Shaft for a 5 N m (peak), 4,980 rpm servo motor; 5,000 a year. Positions in mm from the motor's mounting face, plus toward the customer's side:
- Customer's end: 16 k6 to a tip at +40, 5 mm key to DIN 6885. Hubs are drawn on with an M5 screw and must stop clear of the motor's face at +2.25.
- Rubber lip seal for a 19 mm shaft, from +2 to -5, against water and oil.
- Front bearing, 20 bore, from -8.5 to -20.5, fitted from the customer's end and fixed both ways.
- Rotor core, 20 bore, with end rings, from -32 to -66, pressed on from the rear. A tab 2.9 wide, reaching in to 9.1 from the axis, sets its angle.
- Rear bearing, 15 bore, from -76.7 to -87.7, fitted from the rear.
- Encoder hub, 8 bore and blind, from -93.2 to -103.7, held by a central M4 screw.

Load: 300 N across at +20, and 100 N along.

Diameters fall away from a 23 mm collar toward both ends, so each piece slides over smaller steps to its own seat. The collar stops the front bearing on one side and the rotor on the other. A circlip groove of 19 diameter locks the bearing from the front.

That groove sees 300 N × 28.5 mm = 8.6 N m, or about 13 MPa, so C45 is ample. C45 also hardens by induction, which the seal's track needs. The track is 19, under the bearing's 20, so the bearing doesn't scratch it. It ends at +4 in a shoulder, which stops a hub 1.75 clear of the motor.

The shaft is turned from both ends. Keyway and tab groove are milled, and all seats but the core's are ground between tapped centres, M5 in front and M4 behind. These threads then take the hub's and the encoder's screws. Bearing seats are 0.01 over size. The core's seat is 20.04 and knurled. The keyway is 3 deep and 29 long, open at the tip.

CAD program (CadQuery, mm):

```python
"""Shaft."""

from math import radians, tan
import cadquery as cq

FLANGE_T = 10.2
HOUSING_L = 74
HOUSING_X = -FLANGE_T
BELL_X = HOUSING_X - HOUSING_L
TAP_DRILL = {2.5: 2.05, 3: 2.5, 4: 3.3, 5: 4.2}
PILOT_H = 3
FRONT_BEARING, REAR_BEARING = (20, 42, 12), (15, 35, 11)  # 6004, 6202
FRONT_BEARING_X = -8.5  # its outer face
COLLAR_X = FRONT_BEARING_X - FRONT_BEARING[2]
SHAFT_RING_D = 19
SHAFT_GROOVE_W = 1.3
SHAFT_RING_LAND = 1.5
SEAL = (19, 32, 7)
SEAT_GRIP = 0.01
SLIDE_PLAY = 0.02
REAR_HUB_Z = 7.5
BOSS_Z = -11
SHEET_T = 0.5
SHEETS = 56
STACK_L, STACK_X = SHEETS * SHEET_T, -35
CORE_BORE = 20
CORE_GRIP = 0.04
TAB_W = 3
TAB_FLOOR = 9
BALANCE_T = 3
SHAFT_D, SHAFT_TIP, TIP_CHAMFER = 16, 40, 1
KEY_W, KEY_DEPTH, KEY_L = 5, 3, 29
COLLAR_D, SHOULDER_D, NECK_D, STUB_D, STUB_L = 23, 19, 12, 8, 10
CENTRES = {5: (5.3, 8.1, 4, 13.5, 17), 4: (4.3, 6.7, 3.2, 10, 14)}  # DIN 332-2 D, M5 in the tip and M4 in the stub: recess, mouth, depths of recess, thread and drill
RELIEF, STEP_LEAD, TRACK_LEAD = 0.4, (0.3, 0.3), (0.4, 1.1)  # grinding reliefs; lead-ins, across and along, 20 degrees for the seal's lips
TRACK_X, JOURNAL_X = PILOT_H + 1, FRONT_BEARING_X + SHAFT_GROOVE_W + SHAFT_RING_LAND
SEAT_X, SEAT_END = STACK_X + BALANCE_T, STACK_X - STACK_L - BALANCE_T - 1
TAB_GROOVE_X = SEAT_X - 1
REAR_BEARING_X = BELL_X + REAR_HUB_Z
NECK_X = REAR_BEARING_X - REAR_BEARING[2] - 1
ENCODER_X = BELL_X + BOSS_Z
STUB_X = ENCODER_X + 2
SHAFT_END = STUB_X - STUB_L


def revolved(corners):
    """Half a section (radius, z), revolved about Z."""
    return cq.Workplane("XZ").polyline(corners).close().revolve(360, (0, 0, 0), (0, 1, 0))


def drilled_hole(d, depth):
    """A blind hole from z = 0 down, with the drill's point."""
    return revolved([(0, 0), (d / 2, 0), (d / 2, -depth), (0, -depth - d / 2 * tan(radians(31)))])


def tapped_hole(size, thread, depth):
    return drilled_hole(TAP_DRILL[size], depth).union(cq.Workplane("XY").circle(size / 2).extrude(-thread))


def shaft_steps():
    """(diameter, from, to) along the shaft, from its tip. The seal's track is under the front journal's size, so the bearing passes clear of it."""
    return [(SHAFT_D, SHAFT_TIP, TRACK_X), (SEAL[0], TRACK_X, JOURNAL_X), (FRONT_BEARING[0] + SEAT_GRIP, JOURNAL_X, COLLAR_X), (COLLAR_D, COLLAR_X, SEAT_X), (CORE_BORE + CORE_GRIP, SEAT_X, SEAT_END),
            (SHOULDER_D, SEAT_END, REAR_BEARING_X), (REAR_BEARING[0] + SEAT_GRIP, REAR_BEARING_X, NECK_X), (NECK_D, NECK_X, STUB_X), (STUB_D - SLIDE_PLAY, STUB_X, SHAFT_END)]


def shaft_profile():
    """(radius, z) from the tip, with a lead-in on each step where a part goes on."""
    points = []
    for d, start, end in shaft_steps():
        across, along = {SHAFT_TIP: (TIP_CHAMFER, TIP_CHAMFER), TRACK_X: TRACK_LEAD}.get(start, STEP_LEAD)
        r, nose = d / 2, d / 2 - across
        points += [(nose, start), (r, start - along)] if start >= COLLAR_X else [(r, start)]
        points += [(r, end + along), (nose, end)] if end <= SEAT_X else [(r, end)]
    return points


SHAFT_GROOVES = [(SHAFT_RING_D, FRONT_BEARING_X), (FRONT_BEARING[0] - RELIEF, COLLAR_X), (REAR_BEARING[0] - RELIEF, REAR_BEARING_X - SHAFT_GROOVE_W), (STUB_D - RELIEF, STUB_X - SHAFT_GROOVE_W)]


def tapped_centre(size):
    """The 60 degree seat lies outside the thread, in front of a plain recess."""
    recess, mouth, recess_depth, thread, depth = CENTRES[size]
    seat = revolved([(0, 0), (mouth / 2, 0), (0, -mouth / 2 / tan(radians(30)))])
    return tapped_hole(size, thread, depth).union(drilled_hole(recess, recess_depth)).union(seat)


def ring(outside, bore, length):
    return cq.Workplane("XY").circle(outside / 2).circle(bore / 2).extrude(length)


shaft = revolved([(0, SHAFT_TIP), *shaft_profile(), (0, SHAFT_END)])
for d, z in SHAFT_GROOVES:
    shaft = shaft.cut(ring(2 * COLLAR_D, d, SHAFT_GROOVE_W).translate((0, 0, z)))
for floor, width, middle, reach in ((SHAFT_D / 2 - KEY_DEPTH, KEY_W, SHAFT_TIP, KEY_L), (TAB_FLOOR, TAB_W, REAR_BEARING_X, TAB_GROOVE_X - REAR_BEARING_X)):
    # the keyway, and the groove for the core's tabs; each is open at one end
    slot = cq.Workplane("XZ", origin=(0, floor, middle)).slot2D(2 * reach, width, 90).extrude(-KEY_DEPTH)
    shaft = shaft.cut(slot)
shaft = shaft.cut(tapped_centre(5).translate((0, 0, SHAFT_TIP)))
shaft = shaft.cut(tapped_centre(4).rotate((0, 0, 0), (1, 0, 0), 180).translate((0, 0, SHAFT_END)))

result = shaft
```
